Design the pinion of a servo's second gear. It carries an aluminium wheel at its lower end and is the only thing that holds that wheel on its axis. Heights are from the lower thrust end.

- Two bronze bushes, bore 2.01 mm, 1.9 mm long; their flanges face each other at -0.15 and 5.0 mm.
- Aluminium wheel: bore 4.50 mm, from 0.15 to 1.55 mm; 0.16 N·m at stall.
- Driven wheel: hardened steel, 35 teeth, module 0.4, 20 degrees, shift -0.4, 9.0 mm away, from 2.55 to 4.75 mm.
- Worst side load on one bush: 62 N. Speed up to 1,170 rpm in grease.
- 20,000 pieces a year.

A 9.0 mm centre distance at module 0.4 leaves ten teeth, with roots only 3.32 mm across. A hardened pinion running on a pin would want a bronze liner, and a 3 mm bore for it would leave 0.16 mm of wall. So the teeth are cut on a solid shaft whose ends turn in the bushes.

Each end is ground to 1.99 mm, 0.02 mm under its bush, and is 1.8 mm long. At 62 N, acting up to 1.05 mm from the shoulder, it bends with 62 x 1.05 / 0.77 = 85 MPa.

The teeth carry 0.16 / 0.002 = 80 N on 2.2 mm of face, which calls for 16MnCr5, case hardened to 60 HRC. On the lowest 1.55 mm they are reduced to a serrated stub of 4.54 mm, a 0.04 mm press in the aluminium. The stub stands 0.15 mm out of the wheel, so hard steel and not aluminium meets the bush.

CAD program (CadQuery, mm):

```python
"""Second pinion. Cut on its shaft: ten teeth leave no rim round a bore."""

import math
import cadquery as cq

PRESSURE_ANGLE = 20
SECOND_PINION = (0.4, 10, 0.4, 0.01)  # module, teeth, shift, backlash; backlash comes off the thickness of the teeth
TIP_RELIEF = 0.1  # off each blank's diameter, in modules
STUB_PRESS = 0.04  # of the stub, in its reamed aluminium wheel
GEAR_CHAMFER = 0.15
PIN_D = 2
BUSH_BORE = PIN_D + 0.01
BUSH_LEAD_IN = 0.2
TRUNNION_D, TRUNNION_L = BUSH_BORE - 0.02, 1.8  # the second pinion's own ground shaft, which runs in two bushes
SECOND_PINION_L = 4.85
SECOND_BORE = 4.5
BELL_H = 4.9
BELL_ROOM_H = 3.5
STUB_PROUD = 0.15  # a stub stands out of its wheel as a thrust face


def polar(radius, angle):
    return radius * math.cos(angle), radius * math.sin(angle)


def tip_d(gear):
    module, teeth, shift, _ = gear
    return module * (teeth + 2 + 2 * shift - TIP_RELIEF)


def toothed(gear):
    """Involute outline with a tooth on +x, at full addendum, for a blank to trim."""
    module, teeth, shift, backlash = gear
    pitch_r, alpha = module * teeth / 2, math.radians(PRESSURE_ANGLE)
    base_r, root_r = pitch_r * math.cos(alpha), pitch_r + module * (shift - 1.25)
    top_r = pitch_r + module * (shift + 1)
    thickness = module * (math.pi / 2 + 2 * shift * math.tan(alpha)) - backlash

    def half_angle(r):
        phi = math.acos(min(base_r / r, 1))
        return thickness / 2 / pitch_r + math.tan(alpha) - alpha - math.tan(phi) + phi

    step = 2 * math.pi / teeth
    radii = [base_r + (top_r - base_r) * (k / 4) ** 1.5 for k in range(5)]
    foot = half_angle(base_r)
    outline = cq.Workplane("XY").moveTo(*polar(root_r, -foot))
    for k in range(teeth):
        middle = k * step
        rising, falling = ([polar(r, middle + side * half_angle(r)) for r in radii] for side in (-1, 1))
        outline = (
            outline.lineTo(*rising[0])
            .spline(rising[1:], includeCurrent=True)
            .threePointArc(polar(top_r, middle), falling[-1])
            .spline(falling[-2::-1], includeCurrent=True)
            .lineTo(*polar(root_r, middle + foot))
            .threePointArc(polar(root_r, middle + step / 2), polar(root_r, middle + step - foot))
        )
    return outline.close()


def pinion_outline(gear, length, stub_d, stub_l):
    """Outside of a pinion's blank as (radius, z), from the stub's end up."""
    r, c = tip_d(gear) / 2, GEAR_CHAMFER
    foot = [(stub_d / 2 - c, 0), (stub_d / 2, c), (stub_d / 2, stub_l), (r, stub_l)]
    return [*foot, (r, length - c), (r - c, length)]


SECOND_PINION_BLANK = pinion_outline(SECOND_PINION, SECOND_PINION_L, SECOND_BORE + STUB_PRESS, BELL_H - BELL_ROOM_H + STUB_PROUD)
TRUNNION = [(TRUNNION_D / 2, 0), (TRUNNION_D / 2, TRUNNION_L - BUSH_LEAD_IN), (TRUNNION_D / 2 - BUSH_LEAD_IN, TRUNNION_L)]
SECOND_SHAFT_BLANK = [*((r, -z) for r, z in TRUNNION[::-1]), *SECOND_PINION_BLANK, *((r, SECOND_PINION_L + z) for r, z in TRUNNION)]

blank = (
    cq.Workplane("XZ")
    .polyline([(0, -TRUNNION_L), *SECOND_SHAFT_BLANK, (0, SECOND_PINION_L + TRUNNION_L)])
    .close()
    .revolve(360, (0, 0, 0), (0, 1, 0))
)

result = blank.intersect(toothed(SECOND_PINION).extrude(SECOND_PINION_L + TRUNNION_L, both=True))
```
